- Carries one rotor of a folding toy quadcopter and swings 125° about a vertical pivot.
- Datum: rotor axis, x toward the tip, z up from the underside of the pod's cover. Sizes in mm.
- Pivot: at (-66.5, -5.5), 4.5 across at the top and 4.3 at the bottom. The root has z 3.7 to 11.7 between body pieces.
- A sprung finger stands beside the root. Its nose is 5.8 from the pivot, on the -y side when folded. It must hold the arm at both ends, hardest when open.
- Two bushings, 3 outside and 2.5 long, flanges seated at z 5.1 and 13.7.
- Motor 7 x 16, lying along x, front face at x -8.6, axis at z 6.6, pushed up by a pad. It needs air.
- Its pinion, 4.1 across from x -8.1 to -4, drives a crown gear on the rotor's shaft, 14.4 across with teeth up to z 5.1.
- Covers close it from below. Screws: 1.2 at (0, ±9.1), 1.4 at x -32 and -62.5.
- Two 0.7 leads with a plug already on must leave upward near the pivot.
- Hub underside at z 17.5, with a neck 4.2 across down to z 14.3; keep the beam below z 16.
- Lift 0.42 N, rotor torque 6 N mm, 1 m drops. 500,000 a year.

Bearings and motor must stay in line for the gears to mesh, so one ABS moulding holds them all. A single 4.9 mm tube takes both bushings, and two ribs form saddles that the motor is pressed up into.

The beam is a channel 10.4 mm wide with 0.95 mm walls, open downward. It is stiff for its mass and leaves the mould without undercuts. Four 2 mm holes above the motor and two behind it let heat out.

At the root the channel steps down to a tongue 8 mm high. Four ribs, each 1.5 mm thick, tie its pivot sleeve to the walls, because knocks on the pod end there.

Two bumps on the root's edge pass the finger. The one for the open position pushes it aside by 1.0 mm, the folded one by 0.5 mm, so opening clicks harder.

A window beside the sleeve lets the leads out close to the axis, where the swing moves them little, though it still twists them by up to 125°. A slit from the edge admits them with the plug already fitted.

The part in FreeCAD (millimetres):

```python
"""Rear left arm."""

import math
import FreeCAD as App
import Part
from FreeCAD import Vector

WALL = 1.0
DRAFT = 1.0
PIN_DRAFT = 0.6
SHUT_OFF = 3.0  # draft where steel shuts on steel
CORNER_R = WALL / 2  # inside corners of the mouldings
SHORT_LENGTH, SHORT_PILOT = 4, 1.15
SLIM_PILOT = 1
BOSS_D = 3.2
WELL_DEPTH = 1.4
LENGTH, OFFSET, STEP = 66.5, 5.5, 10
SWING, LEADS = 125, 138
WEBS = (-45, -85, 175, 235)
BUMP = (5.45, 13.5)
ARM_HALF, ARM_WALL, ARM_CROWN, ARM_POD_H, ARM_ROOT_H = 5.2, 0.95, 1.2, 12, 14.2
TONGUE_Z0, TONGUE_Z1, STEP_SKEW, ELBOW_AT = 3.7, 11.7, 0.87, 3
DRUM_R = 5.6
SLEEVE_D = 6.7
PIVOT_D = 4.5
PIVOT_PLAY = 0.15
LEAD_HOLE_R = 3.9
LEAD_SLIT = 1
WEB_T, WEB_Z, CHANNEL_R = 1.5, 6.15, 0.7
FINGER_ANGLE = 90
BUMP_D, BUMP_H, BUMP_DRAFT = 2.7, 2, 4  # the bumps lean as the bent finger does, so it bears along their height
FOLDED_BUMP_R, FOLDED_BUMP_LEAD = 4.95, 14.2  # a light click; the finger is stored unbent
TOP_VENT_X, TOP_VENT_PITCH, TOP_VENT_D, VENT_Y = -22.5, 7, 2, 2.6
COVER_SCREW_X = -32
ROOT_SCREW_AT = 6
POD_R = 8.5
POD_SEAM = 7
POD_SHOULDER = 13.6
POD_H = 16.5
CAP_R = 7.9
POD_LUG_Y = 9.1
POD_LUG_TOP = 10.5
POD_SPIGOT_D = 2.4
POD_SPIGOT = 0.6
POD_NOSE = [(2, -6, 1.5), (10.8, -6, 3.5), (10.8, 6, 3.5), (2, 6, 1.5)]
MOTOR_D = 7
MOTOR_L = 16
MOTOR_X = -8.6
MOTOR_Z = 6.6
TOP_SADDLES_X = (-12.5, -20.3)
BUSH_D = 3
BUSH_L = 2.5
TUBE_D, TUBE_Z0, TUBE_Z1 = 4.9, 5.1, 13.7
HUB_NECK_D = 4.2


def slope(degrees):
    return math.tan(math.radians(degrees))


def polar(radius, degrees):
    return radius * math.cos(math.radians(degrees)), radius * math.sin(math.radians(degrees))


def oblong(x0, x1, y0, y1, r=0):
    return [(x0, y0, r), (x1, y0, r), (x1, y1, r), (x0, y1, r)]


def outline_edges(corners, z=0, inset=0):
    """Lines and arcs round corners (x, y, radius), moved in by inset."""
    points = [Vector(c[0], c[1], z) for c in corners]
    if sum(a.cross(b).z for a, b in zip(points, points[1:] + points[:1])) < 0:
        return outline_edges(corners[::-1], z, inset)
    turns = []
    for k, (point, corner) in enumerate(zip(points, corners)):
        come = (point - points[k - 1]).normalize()
        go = (points[(k + 1) % len(points)] - point).normalize()
        half = math.atan2(come.cross(go).z, come.dot(go)) / 2
        inward = Vector(0, 0, 1).cross(come + go).normalize()
        tip = point + inward * (inset / math.cos(half))
        radius = max(corner[2] - math.copysign(1, half) * inset, 0.2) if corner[2:] and corner[2] else 0
        run = radius * abs(math.tan(half))
        start, end = tip - come * run, tip + go * run
        if turns and (start - turns[-1][2]).Length < 1e-6:  # round corners that touch share one arc
            turns[-1] = (turns[-1][0], start, end)
        else:
            turns.append((start, tip + inward * math.copysign(radius / math.cos(half) - radius, half), end))
    edges = []
    for (start, middle, end), following in zip(turns, turns[1:] + turns[:1]):
        if (end - start).Length > 1e-6:
            edges.append(Part.Arc(start, middle, end).toShape())
        if (following[0] - end).Length > 1e-6:
            edges.append(Part.LineSegment(end, following[0]).toShape())
    return edges


def outline(corners, z=0, inset=0):
    return Part.Face(Part.Wire(outline_edges(corners, z, inset)))


def side_face(corners):
    """A face in the XZ plane, its corners given as (x, z, radius)."""
    return outline(corners).rotated(Vector(0, 0, 0), Vector(1, 0, 0), 90)


def turned(corners):
    """A side profile revolved about the Z axis."""
    return side_face(corners).revolve(Vector(0, 0, 0), Vector(0, 0, 1), 360)


def blend(low, high):
    """A solid between two outlines with the same number of edges, its sides flat or conical."""
    faces = [Part.Face(Part.Wire(low)), Part.Face(Part.Wire(high))]
    for a, b in zip(low, high):
        a0, a1 = a.valueAt(a.FirstParameter), a.valueAt(a.LastParameter)
        b0, b1 = b.valueAt(b.FirstParameter), b.valueAt(b.LastParameter)
        if isinstance(a.Curve, Part.Circle):
            angle = math.degrees(a.LastParameter - a.FirstParameter)
            faces.append(Part.LineSegment(a0, b0).toShape().revolve(a.Curve.Center, a.Curve.Axis, angle))
        else:
            faces.append(Part.Face(Part.makePolygon([a0, a1, b1, b0, a0])))
    shell = Part.makeShell(faces)
    shell.sewShape()
    return Part.makeSolid(shell)


def pad(corners, z0, z1, draft=DRAFT, inset=0):
    """An outline extruded from z0 to z1, narrowing by its draft on the way."""
    if not draft:
        return outline(corners, z0, inset).extrude(Vector(0, 0, z1 - z0))
    return blend(outline_edges(corners, z0, inset), outline_edges(corners, z1, inset + abs(z1 - z0) * slope(draft)))


def boss(d, z0, z1, draft=PIN_DRAFT, at=(0, 0)):
    """A round boss or core pin of diameter d at z0, narrowing by its draft toward z1."""
    height = abs(z1 - z0)
    base, way = Vector(at[0], at[1], z0), Vector(0, 0, math.copysign(1, z1 - z0))
    if draft:
        return Part.makeCone(d / 2, d / 2 - height * slope(draft), height, base, way)
    return Part.makeCylinder(d / 2, height, base, way)


def midpoint(edge):
    return edge.valueAt(edge.getParameterByLength(edge.Length / 2))


def inside_corners(shape, edges):
    """Those of the shape's edges at which two faces meet in a sharp inside corner."""
    found = []
    for edge in edges:
        point, along = midpoint(edge), edge.tangentAt(edge.getParameterByLength(edge.Length / 2))
        across = Vector(0, 0, 1) if abs(along.z) < 0.7 else Vector(1, 0, 0)
        aside = along.cross(across).normalize() * 0.02
        # material fills well over half of a small circle round the edge
        ring = [point + App.Rotation(along, 30 * k).multVec(aside) for k in range(12)]
        if sum(1 for p in ring if shape.isInside(p, 1e-6, False)) > 7:
            found.append(edge)
    return found


def pilot(mouth, bottom, d=SHORT_PILOT, at=(0, 0)):
    """The cored hole in which a screw cuts its thread."""
    return boss(d, mouth - math.copysign(0.1, bottom - mouth), bottom, at=at)


def arm_plan(tip=-6):
    """Beam, elbow and drum in plan."""
    root, offset = -LENGTH, OFFSET
    reach, toward = math.hypot(ELBOW_AT, offset), math.atan2(-offset, ELBOW_AT)
    way = math.degrees(toward - math.acos((DRUM_R - ARM_HALF) / reach))  # of the flank that touches drum and elbow
    flank = Vector(root, offset, 0) + Vector(*polar(DRUM_R, way))
    back = -math.tan(math.radians(way + 90) / 2) * ARM_HALF
    heel = flank + Vector(*polar(DRUM_R, way - 90))
    crest = Vector(root, offset, 0) + Vector(*polar(DRUM_R * math.sqrt(2), way - 135))
    down = Vector(*polar(1, way + 90))
    neck = crest + down * ((ARM_HALF - crest.y) / down.y)
    return [(tip, -ARM_HALF), (tip, ARM_HALF), (neck.x, ARM_HALF, 0.6), (crest.x, crest.y, DRUM_R), (heel.x, heel.y, DRUM_R),
            (root + ELBOW_AT - back, -ARM_HALF, ARM_HALF)]


def stepped(profile):
    """A side profile drawn across the arm on the slant of its step."""
    reach = Vector(STEP_SKEW, 1, 0) * 25
    return side_face(profile).translated(reach * -1).extrude(reach * 2)


def underside(rise=0, tip=20):
    """The arm's lower edge from root to tip, seen from the side."""
    step = STEP - LENGTH + 0.9 * rise
    return [(-LENGTH - 30, TONGUE_Z0 + rise), (step - 2.4, TONGUE_Z0 + rise), (step, rise), (tip, rise)]


def beam_section(x, height, inset):
    top = height - inset
    left, right = Vector(x, -ARM_HALF, top), Vector(x, ARM_HALF, top)
    crown = Part.Arc(left, Vector(x, 0, top + ARM_CROWN), right).toShape()
    rest = Part.makePolygon([right, Vector(x, 14, top - 1), Vector(x, 14, -3), Vector(x, -14, -3), Vector(x, -14, top - 1), left])
    return Part.Wire([crown] + rest.Edges)


def beam(inset=0):
    """An arm's beam and root tongue; with an inset the channel in them."""
    root, step = -LENGTH, STEP - LENGTH - 1.5 + inset
    rise = (ARM_ROOT_H - ARM_POD_H) / (LENGTH - STEP)
    skin = Part.makeLoft([beam_section(x, ARM_POD_H - x * rise, 1.03 * inset) for x in (root - 10, 0)], True, True)
    skin = skin.common(pad(arm_plan(), -1, 18, DRAFT, inset - slope(DRAFT)))
    return skin.common(stepped([*underside(-2 * inset), (20, 19), (step + 7.3, 19), (step, TONGUE_Z1 - inset), (root - 30, TONGUE_Z1 - inset)]))


def pod_profile():
    outer = POD_R - (POD_SHOULDER - POD_SEAM) * slope(DRAFT)
    return [(0, POD_SEAM), (POD_R, POD_SEAM), (outer, POD_SHOULDER, 0.3), (CAP_R, POD_SHOULDER), (CAP_R - 0.9, POD_H, 1.8), (0, POD_H)]


def arm_screws():
    """x and level of the arm cover's two screws."""
    return [(COVER_SCREW_X, 0), (STEP - ROOT_SCREW_AT - LENGTH, TONGUE_Z0)]


def motor_room():
    return Part.makeCylinder(MOTOR_D / 2, MOTOR_L + 0.1, Vector(MOTOR_X - MOTOR_L - 0.05, 0, MOTOR_Z), Vector(1, 0, 0))


def top_vents():
    return [boss(TOP_VENT_D, 15, 11, DRAFT, (TOP_VENT_X + k * TOP_VENT_PITCH, y)) for k in (-1, 0, 1) for y in (-VENT_Y, VENT_Y)]


def pod_cover_room():
    return boss(2 * POD_R + 0.65, -0.1, POD_SEAM, 2.2)


def about_hinge(shape, angle):
    """A shape drawn round the origin, turned and moved to the hinge."""
    return shape.rotated(Vector(0, 0, 0), Vector(0, 0, 1), angle).translated(Vector(-LENGTH, OFFSET, 0))


def lead_slit():
    """Opens the leads' window to the drum's edge, so that they are laid in with motor and plug on them."""
    low = outline_edges(oblong(LEAD_HOLE_R - 0.3, DRUM_R + 0.8, -LEAD_SLIT / 2 - 0.3, LEAD_SLIT / 2 + 0.3), TONGUE_Z0 - 0.1)
    high = outline_edges(oblong(LEAD_HOLE_R, DRUM_R + 0.3, -LEAD_SLIT / 2, LEAD_SLIT / 2), TONGUE_Z1 + 0.1)
    return about_hinge(blend(low, high), LEADS)


def arm():
    hinge, inner, tube = (-LENGTH, OFFSET), POD_R - ARM_WALL, TUBE_D / 2
    lugs = [(0, POD_LUG_Y), (0, -POD_LUG_Y)]
    piece = beam().cut(pod_cover_room())
    piece = piece.fuse(turned(pod_profile()))
    piece = piece.fuse(pad(POD_NOSE, POD_SEAM, POD_SEAM + ARM_WALL, SHUT_OFF))
    for lug in lugs:
        piece = piece.fuse(boss(BOSS_D, POD_SEAM, POD_LUG_TOP, DRAFT, lug))
        piece = piece.fuse(boss(POD_SPIGOT_D, POD_SEAM, POD_SEAM - POD_SPIGOT, 5, lug))
    piece = piece.removeSplitter()

    # the channel stops at the pod's wall, which is the motor's front stop
    channel = beam(ARM_WALL)
    channel = channel.makeFillet(CHANNEL_R, [e for e in channel.Edges if TONGUE_Z1 - WALL <= midpoint(e).z <= POD_H])
    channel = channel.cut(boss(2 * -MOTOR_X - 0.3, 20, MOTOR_Z + 2.3))
    piece = piece.cut(channel)

    # inside of the pod with the tube for both bushings
    piece = piece.cut(turned([(tube - 0.07, 4), (inner + 0.05, 4), (inner - 0.1, POD_SHOULDER - 0.8), (CAP_R - 1, POD_SHOULDER - 0.6),
                              (CAP_R - 1.7, POD_H - ARM_WALL, 0.8), (3.6, POD_H - ARM_WALL, CORNER_R), (3.5, TUBE_Z1 - ARM_WALL),
                              (tube, TUBE_Z1 - ARM_WALL, CORNER_R)]))
    piece = piece.fuse(boss(TUBE_D - 0.02, POD_SEAM + 0.5, TUBE_Z0))
    piece = piece.cut(boss(HUB_NECK_D + 1, POD_H + 0.1, TUBE_Z1, DRAFT))
    piece = piece.cut(boss(BUSH_D - 0.03, TUBE_Z0, TUBE_Z0 + BUSH_L + 0.1, 0))
    piece = piece.cut(boss(BUSH_D - 0.03, TUBE_Z1, TUBE_Z1 - BUSH_L - 0.1, 0))
    piece = piece.cut(boss(BUSH_D - 0.4, TUBE_Z1, TUBE_Z0, DRAFT))
    for lug in lugs:
        piece = piece.cut(pilot(POD_SEAM - POD_SPIGOT, POD_LUG_TOP - 0.9, SLIM_PILOT, lug))

    # saddles and back stop of the motor, ribs and bosses
    stops = [pad(oblong(x - 0.55, x + 0.55, -6, 6), 14, MOTOR_Z + 0.6, PIN_DRAFT) for x in TOP_SADDLES_X]
    stops.append(pad(oblong(MOTOR_X - MOTOR_L - 1.15, MOTOR_X - MOTOR_L - 0.05, -1.2, 1.2), 14.5, MOTOR_Z + 1.5, PIN_DRAFT))
    ribs = stops[0].multiFuse(stops[1:]).cut(motor_room())
    for x in (-40, STEP + 9 - LENGTH):
        ribs = ribs.fuse(pad(oblong(x - 0.6, x + 0.6, -6, 6), 16, 10, PIN_DRAFT))
    for angle in WEBS:
        web = pad(oblong(SLEEVE_D / 2 - 0.5, 24, -WEB_T / 2, WEB_T / 2), ARM_ROOT_H + 1, WEB_Z, PIN_DRAFT)
        ribs = ribs.fuse(about_hinge(web, angle))
    for x, level in arm_screws():
        ribs = ribs.fuse(boss(BOSS_D + 0.2, 15, level + WELL_DEPTH + ARM_WALL, at=(x, 0)))
        ribs = ribs.cut(pilot(level + WELL_DEPTH + ARM_WALL, level + WELL_DEPTH + SHORT_LENGTH + 1, at=(x, 0)))
    ribs = ribs.common(beam(ARM_WALL / 2))
    piece = piece.fuse(ribs).removeSplitter()

    along_beam = [e for e in piece.Edges
                  if STEP + 8 - LENGTH <= midpoint(e).x <= TOP_SADDLES_X[0] + 1 and MOTOR_Z + 2 <= midpoint(e).z <= POD_H]
    piece = piece.makeFillet(CORNER_R, inside_corners(piece, along_beam))
    for vent in top_vents():
        piece = piece.cut(vent)

    piece = piece.fuse(boss(SLEEVE_D, TONGUE_Z1 - 0.5, TONGUE_Z0, at=hinge))
    piece = piece.cut(boss(PIVOT_D + PIVOT_PLAY, TONGUE_Z1 + 0.1, TONGUE_Z0, at=hinge))
    window = pad(oblong(LEAD_HOLE_R - 0.6, LEAD_HOLE_R + 0.5, -1.2, 1.2, 0.3), TONGUE_Z1 + 0.1, TONGUE_Z1 - WALL - CHANNEL_R, 0)
    piece = piece.cut(about_hinge(window, LEADS))
    piece = piece.cut(lead_slit())

    # the detent's two bumps
    drum = boss(2 * DRUM_R - 1, TONGUE_Z0 - 1, TONGUE_Z1, 0, hinge)
    for x, y in (polar(FOLDED_BUMP_R, FINGER_ANGLE + FOLDED_BUMP_LEAD), polar(BUMP[0], FINGER_ANGLE + SWING - BUMP[1])):
        bump = boss(BUMP_D, TONGUE_Z0, TONGUE_Z0 + BUMP_H, BUMP_DRAFT, (hinge[0] + x, hinge[1] + y))
        piece = piece.fuse(bump.cut(drum))
    return piece.removeSplitter()


result = arm().mirror(Vector(0, 0, 0), Vector(0, 1, 0))
Part.show(result)
```
